A small air gripper swings a finger through 90 degrees and slams if air enters freely. One exchangeable part in its air inlet has to slow it, both ways.

- Supply: filtered air at 6 bar.
- Cylinder: 20 mm bore, 16.3 mm stroke. Air closes the finger; a spring opens it, with 18 N when open and 28.5 N when closed.
- Filling or emptying should take roughly 0.1 s.
- Place: the bottom of the air port, a hole 8.8 mm in diameter and 24 mm deep. From its floor an M5 x 0.8 thread leads 9.5 mm on to the cylinder.
- The piston comes to rest on the cylinder's floor, so nothing may project there.
- It must be changed from outside, through the port, with a common hand tool.
- 1,000 a year.

A fixed orifice in a screw slows the finger both ways without moving parts, but alone it does not keep both times. Brass C360 turns and drills cleanly at this size and needs no coating.

The orifice is 0.8 mm, or 0.5 mm². Filling 5.1 cm³ to 7 bar absolute takes about 36 cm³ of free air, and such a hole passes roughly 0.5 l/s, so about 70 ms. That is an estimate to be tested. A plain 2 mm hole has six times the area and would hardly slow the finger.

The finger is shut well before the cylinder is full. About 2 bar absolute overcomes the spring, which takes 10 cm³ of free air, so the closing swing lasts only about 20 ms.

Emptying takes about 170 ms: 100 until the spring can move the piston, and 70 for the stroke. That misses the 0.1 s by 70 ms. A 1 mm hole would empty in about 110 ms, but fill in 45 and shut the finger harder. So before it is made, the hole must go to 1 mm, and a taller head, for which the port has room, must hold a loose disc with a 0.7 mm hole and a notched edge, kept in by a pressed ring. Entering air presses the disc onto a seat and has only the 0.7 mm hole, so filling takes about 70 x (0.8 / 0.7)² = 90 ms. Leaving air lifts the disc and also passes through the notches. The screw stays one part, with its slot across the head's rim.

Only about the last 2 mm is drilled 0.8 mm, since a long fine hole breaks drills. The rest is 2 mm.

The M5 thread end is 7 mm long and stops 2.5 mm short of the cylinder floor. The 7 mm head passes down the 8.8 mm port and seats on its floor. A screwdriver slot 1 mm wide and 1 mm deep turns it from outside.

The model, in build123d:

```python
"""Restrictor."""

import math
from build123d import *

EDGE = 0.3  # the head's broken edge
M5_D = 5
M5_PITCH = 0.8
FG_JET_L = 7
FG_JET_HEAD_D = 7
FG_JET_HEAD_H = 2.5
FG_JET_SLOT = 1
FG_JET_WAY_D, FG_JET_BORE, FG_JET_BORE_L = 2, 0.8, 2  # vented, the pressure falls in about 100 ms and the finger opens in 70 more


def bored(d, outside):
    return [(d, outside[0][1]), (d, outside[-1][1])]


def half_section(outside, inside=None):
    """Both outlines run upward; without an inside the piece is solid."""
    inside = inside or bored(0, outside)
    with BuildSketch(Plane.XZ) as section:
        with BuildLine():
            Polyline([(d / 2, z) for d, z in outside + inside[::-1]], close=True)
        make_face()
    return section.sketch


def point(d):
    """Length of a 140 degree drill's point."""
    return d / 2 * math.tan(math.radians(20))


def stud_outline(d, pitch, z, way, length, relief=None):
    """A threaded stud from its shoulder at z: relief, thread and chamfer."""
    core, relief = d - 1.4 * pitch, relief or 1.5 * pitch
    steps = [(core, 0), (core, relief), (d, relief), (d, length - 0.7 * pitch), (core, length)]
    return [(across, z + way * along) for across, along in steps]


FG_JET_OUT = [(FG_JET_HEAD_D - 2 * EDGE, -FG_JET_HEAD_H), (FG_JET_HEAD_D, EDGE - FG_JET_HEAD_H), (FG_JET_HEAD_D, 0), *stud_outline(M5_D, M5_PITCH, 0, 1, FG_JET_L)]
FG_JET_IN = [(FG_JET_WAY_D, -FG_JET_HEAD_H), (FG_JET_WAY_D, FG_JET_L - FG_JET_BORE_L), (FG_JET_BORE, FG_JET_L - FG_JET_BORE_L + point(FG_JET_WAY_D - FG_JET_BORE)), (FG_JET_BORE, FG_JET_L)]

with BuildPart() as jet:
    revolve(half_section(FG_JET_OUT, FG_JET_IN), axis=Axis.Z)
    with Locations((0, 0, -FG_JET_HEAD_H)):
        Box(2 * FG_JET_HEAD_D, FG_JET_SLOT, 2 * FG_JET_SLOT, mode=Mode.SUBTRACT)

result = jet.part
```
